The last stage of a vacuum ejector slows the air before it leaves, and carries the stages above. 800 a year. Heights count from this part's top.

- Housing: a 24 mm bore down to a shoulder at −11 mm, then 22 mm. The part rests on that shoulder.
- Above: a ring with an M22×1 inside thread, 7.5 mm long, whose rim is 23.9 mm. It must unscrew by hand.
- The air comes from a tube of 5 mm bore that ends at +3.5 mm. More air is drawn in from all round it.
- Below: a silencer with a 14 mm bore and 22 mm outside diameter, starting at −70.15 mm.
- An O-ring of 21.5 × 1.5 mm must part vacuum from exhaust in the 24 mm bore.
- Downward load: up to 35 N from the air supply, besides a rubber ring's push.

Slowing air without losses takes length, so the part fills the 70 mm down to the silencer. It is round throughout and lightly loaded, hence turned from 6061-T6.

The mouth is 13 mm, wide enough to gather air round the 5 mm jet, and closes at 60 degrees to a 9 mm throat. After the throat the bore widens to 14 mm over the last 34 mm. That is 8 degrees in all, gentle enough for the flow to follow the wall, and it meets the silencer's bore without a step.

The upper 6 mm is an M22×1 spigot, with a relief behind the thread so that the ring screws right down. Below it a 23.9 mm rim slides in the bore and lands on the shoulder. Its groove, 2.1 mm wide, squeezes the O-ring by 20%.

The tail is 15.5 mm outside. At its chamfered end the wall is down to 0.45 mm, but only exhaust pressure acts there.

The model, in CadQuery:

```python
"""Outlet diffuser."""

from math import radians, tan
import cadquery as cq

BORE_D = 24
LEAD = 0.3


def cone_length(wide, narrow, angle):
    return (wide - narrow) / 2 / tan(radians(angle / 2))


M22X1 = (22, 1, 21)
BORE_PLAY = 0.1
GLAND_W = 2.1
GLAND_DEPTH = 1.2
STAGE_SPIGOT_L = 6
STAGE_WALL_T = 11
STAGE_GLAND = 7.4
STAGE_RELIEF_D = 20.4
STAGE_RELIEF_L = 2
OUTLET_MOUTH, OUTLET_THROAT, OUTLET_EXIT, OUTLET_CONE, OUTLET_TUBE, OUTLET_L = 13, 9, 14, 34, 15.5, 70
MOUTH_ANGLE = 60


def revolve_section(points):
    """The solid revolved about z, from (diameter, z) corners."""
    return (
        cq.Workplane("XZ")
        .polyline([(d / 2, z) for d, z in points])
        .close()
        .revolve(360, (0, 0, 0), (0, 1, 0))
    )


def cut_gland(body, bore, z):
    """The O-ring's groove, from z upward, on a piece that goes into this bore."""
    return body.cut(revolve_section(
        [(bore - 2 * GLAND_DEPTH, z), (bore, z), (bore, z + GLAND_W), (bore - 2 * GLAND_DEPTH, z + GLAND_W)]))


def mixing_throat(top, bottom, mouth, throat):
    """A mouth and a straight throat. Only the last stage widens after it: the others hand their speed on."""
    return [(mouth, top), (throat, top - cone_length(mouth, throat, MOUTH_ANGLE)), (throat, bottom)]


STAGE_GLAND_Z = -STAGE_GLAND - GLAND_W


def stage_head():
    """The spigot that screws into the stage above, and the rim that slides in the body."""
    thread = M22X1[0]
    return [(STAGE_RELIEF_D, 0), (thread, (STAGE_RELIEF_D - thread) / 2), (thread, -STAGE_SPIGOT_L), (BORE_D - BORE_PLAY, -STAGE_SPIGOT_L)]


def cut_stage_grooves(body):
    """The relief behind the spigot's thread, and the O-ring's groove."""
    low, high = -STAGE_SPIGOT_L, STAGE_RELIEF_L - STAGE_SPIGOT_L
    body = body.cut(revolve_section([(STAGE_RELIEF_D, low), (BORE_D, low), (BORE_D, high), (STAGE_RELIEF_D, high)]))
    return cut_gland(body, BORE_D, STAGE_GLAND_Z)


def outlet_outside():
    return [*stage_head(), (BORE_D - BORE_PLAY, LEAD - STAGE_WALL_T), (BORE_D - BORE_PLAY - 2 * LEAD, -STAGE_WALL_T),
            (OUTLET_TUBE, -STAGE_WALL_T), (OUTLET_TUBE, LEAD - OUTLET_L), (OUTLET_TUBE - 2 * LEAD, -OUTLET_L)]


def outlet_inside():
    return [*mixing_throat(0, OUTLET_CONE - OUTLET_L, OUTLET_MOUTH, OUTLET_THROAT), (OUTLET_EXIT, -OUTLET_L)]


diffuser = revolve_section(outlet_outside() + outlet_inside()[::-1])
diffuser = cut_stage_grooves(diffuser)

result = diffuser
```
